- Twelve of these hold up the steel floor plates round a turntable pit, where staff walk and trolleys roll.
- Datum: the pit deck's top face and the pit's centre. Posts stand on a 1,240 mm circle, every 30°.
- Above: two plates, 10 mm together, with their underside 86 mm over the deck. They have 6.6 mm holes over each post and are held by countersunk M6 x 20 screws.
- Outside: a wall whose inner face has a radius of 642 mm.
- Inside: the turning floor disc's seal, at 593 mm radius.
- Load: one trolley wheel, 1.5 kN straight down.
- Dry, but mopped floor above.
- Quantity: 480 a year.

A round post can be welded to the deck at any turn about its axis, so I turn it from S235 bar: faced to 86 mm, chamfered and tapped. It's painted with the deck. Its place does matter: an M6 screw has only 0.3 mm to spare all round in a 6.6 mm hole. So all twelve posts are screwed to a plate with the floor plates' hole pattern while they're welded.

The 30 mm diameter leaves 7 mm to the wall and 12 mm to the seal's radius. Under a 1.5 kN wheel the stress is 1,500 / 707 = 2 MPa. The size is there for a broad bearing face under the plates and a long weld at the foot.

The M6 screw passes 10 mm of plate and reaches 10 mm into the post. The hole is 16 mm deep, so the screw can't bottom before the plates are tight. Chamfers of 0.5 mm take the burr off both ends.

CAD program (CadQuery, mm):

```python
"""Rim post, drawn about its own axis; z = 0 is the pit deck's top face."""

import cadquery as cq

RIM_POST_D = 30
TURN_RING_T = 50
SPIDER_T = 40
PIT_DECK_Z = -SPIDER_T - TURN_RING_T
PIT_COVER_Z = (-4, 1)

height = PIT_COVER_Z[0] - PIT_DECK_Z
post = (
    cq.Workplane("XY")
    .circle(RIM_POST_D / 2)
    .extrude(height)
    .faces("<Z or >Z")
    .edges()
    .chamfer(0.5)
)
holes = cq.Workplane("XY", origin=(0, 0, height - 16)).circle(6 / 2).extrude(16)

result = post.cut(holes)
```
